Cover for the electronics on top of a delivery drone's hub.

- Datum: hub centre, on its flat top face.
- Its edge follows the hub's outline, with corners at (142, 24), (118, 42), (95.4, 81.2), (91.8, 111), (50.2, 135) and (36, 142) mm, mirrored about both axes.
- The edge presses on a foam seal that is 4 mm high when squeezed.
- Six posts, 9 mm across, stand 127 mm from the centre at every 60° from +x. Their tops are 14.25 mm above the datum and take M3 screws.
- Electronics below: 22 mm high within 45 mm of the centre, 15 mm high out to 92 mm.
- Sun, rain and dust; removed for service.
- 50 a year, with little money for tools.

A light shell that lives in the sun suits ASA, which weathers well. At 50 a year I vacuum form it from 2 mm sheet over one male tool, trim the edge and drill it in a jig. I allow for the sheet thinning to about 1.75 mm.

The dome rises 35 mm above its edge, which clears the tallest electronics. It is rounded toward the middle, so water runs off.

At each post the skin dips into a scallop 11 mm wide. Its floor is 12 mm above the edge, so its underside rests on the post. The posts therefore take the screws' force and set the seal's squeeze, however hard the screws are turned. Each scallop is open toward the edge, so it drains, and its sloping sides let the shell lift off the tool. The screw holes are 3.4 mm.

The model, in build123d:

```python
"""Canopy. z = 0 is its edge, which lies on the squeezed seal, 4 mm above the hub's top face."""

import math
from build123d import *

ARM_BEARINGS = (0, 60, 120, 180, 240, 300)
CLEAR = {2: 2.4, 3: 3.4, 4: 4.5, 5: 5.5}
HUB_QUARTER = ((142, 24), (118, 42), (95.4, 81.2), (91.8, 111), (50.2, 135), (36, 142))
CANOPY_ROWS = ((0, -5, 1.004, 0), (6, 1, 0.998, 0), (12, 7, 0.985, 0), (19, 13, 0.958, 0.04), (27, 18, 0.912, 0.15), (40, 23, 0.825, 0.35),
               (56, 27, 0.713, 0.55), (74, 30, 0.585, 0.7), (97, 32.4, 0.42, 0.8), (130, 34, 0.18, 0.8))
CANOPY_STATIONS = 18
CANOPY_ROUND = 138
CANOPY_WALL = 1.75
CROWN_R, CROWN_Z, CROWN_RISE, CROWN_CORNER = 110, 20, 1, 30  # a raised panel, whose creases run from screw to screw
CANOPY_SCREW_R, DIMPLE_Z, DIMPLE_D = 127, 12, 11
CUT = Mode.SUBTRACT


def polar(radius, degrees, centre=(0, 0)):
    return centre[0] + radius * math.cos(math.radians(degrees)), centre[1] + radius * math.sin(math.radians(degrees))


def smooth_row(rows, x):
    """The row of a table at x, its first column, on smooth curves through the given rows."""
    rates = [[(v - u) / (b[0] - a[0]) for u, v in zip(a, b)] for a, b in zip(rows, rows[1:])]
    slopes = [rates[0], *[[2 * p * q / (p + q) if p * q > 0 else 0 for p, q in zip(a, b)] for a, b in zip(rates, rates[1:])], rates[-1]]
    k = max(i for i, row in enumerate(rows[:-1]) if row[0] <= x)
    span = rows[k + 1][0] - rows[k][0]
    t = (x - rows[k][0]) / span
    return [(1 + 2 * t) * (1 - t) ** 2 * a + t * (1 - t) ** 2 * span * p + t * t * (3 - 2 * t) * b + t * t * (t - 1) * span * q
            for a, b, p, q in zip(rows[k], rows[k + 1], slopes[k], slopes[k + 1])]


CANOPY_SCREWS = [polar(CANOPY_SCREW_R, bearing) for bearing in ARM_BEARINGS]


def hub_corners(share=1.0):
    half = [*[(x, -y) for x, y in reversed(HUB_QUARTER)], *HUB_QUARTER]
    return [(side * share * x, side * share * y) for side in (1, -1) for x, y in half]


def canopy_reach(bearing):
    """How far the canopy's rim lies from the centre: the hub's outline, with its corners eased."""
    corners, reaches = hub_corners(), []
    for ray in (polar(1, bearing + step) for step in (-3, -1.5, 0, 1.5, 3)):
        for (x0, y0), (x1, y1) in zip(corners, corners[1:] + corners[:1]):
            if x0 * ray[1] - y0 * ray[0] >= 0 > x1 * ray[1] - y1 * ray[0]:
                reaches.append((x0 * y1 - y0 * x1) / (ray[0] * (y1 - y0) - ray[1] * (x1 - x0)))
    return sum(reaches) / len(reaches)


def canopy_body(wall=0.0):
    """The canopy as a solid that runs on below its rim; with a wall, the room under it."""
    rim, sections = [(canopy_reach(bearing), bearing) for bearing in range(30, 390, 5)], []
    for k in range(CANOPY_STATIONS):
        along, z, share, roundness = smooth_row(CANOPY_ROWS, CANOPY_ROWS[-1][0] * k / (CANOPY_STATIONS - 1))
        _, next_z, next_share, _ = smooth_row(CANOPY_ROWS, along + 0.5)
        slope = math.atan2(next_z - z, (share - next_share) * CANOPY_ROUND)
        points = [Vector(*polar(share * (reach + roundness * (CANOPY_ROUND - reach)) - wall * math.sin(slope), bearing), z - wall * math.cos(slope)) for reach, bearing in rim]
        sections.append(Face(Wire([Edge.make_spline(points, periodic=True, parameters=list(range(len(points) + 1)))])))
    with BuildPart() as dome:
        loft(sections)
    with BuildPart() as body:
        with BuildSketch(Plane.XY.offset(CROWN_Z - math.sqrt(2) * wall)) as crown:
            RegularPolygon(CROWN_R, 6)
            fillet(crown.vertices(), CROWN_CORNER)
        extrude(amount=20, taper=45)
        add(Pos(0, 0, CROWN_RISE) * dome.part, mode=Mode.INTERSECT)
        add(dome.part)
        with BuildSketch(Plane.XY.offset(DIMPLE_Z - wall)):  # a scallop for each screw, open toward the rim
            with PolarLocations(CANOPY_SCREW_R + 10, 6):
                SlotCenterToCenter(20, DIMPLE_D + wall)
        extrude(amount=20, taper=-35, mode=CUT)
    return body.part


with BuildPart() as canopy:
    add(canopy_body())
    add(canopy_body(CANOPY_WALL), mode=CUT)
    split(bisect_by=Plane.XY)
    with Locations(*[(x, y, DIMPLE_Z) for x, y in CANOPY_SCREWS]):
        Cylinder(CLEAR[3] / 2, 4 * CANOPY_WALL, mode=CUT)

result = canopy.part
```
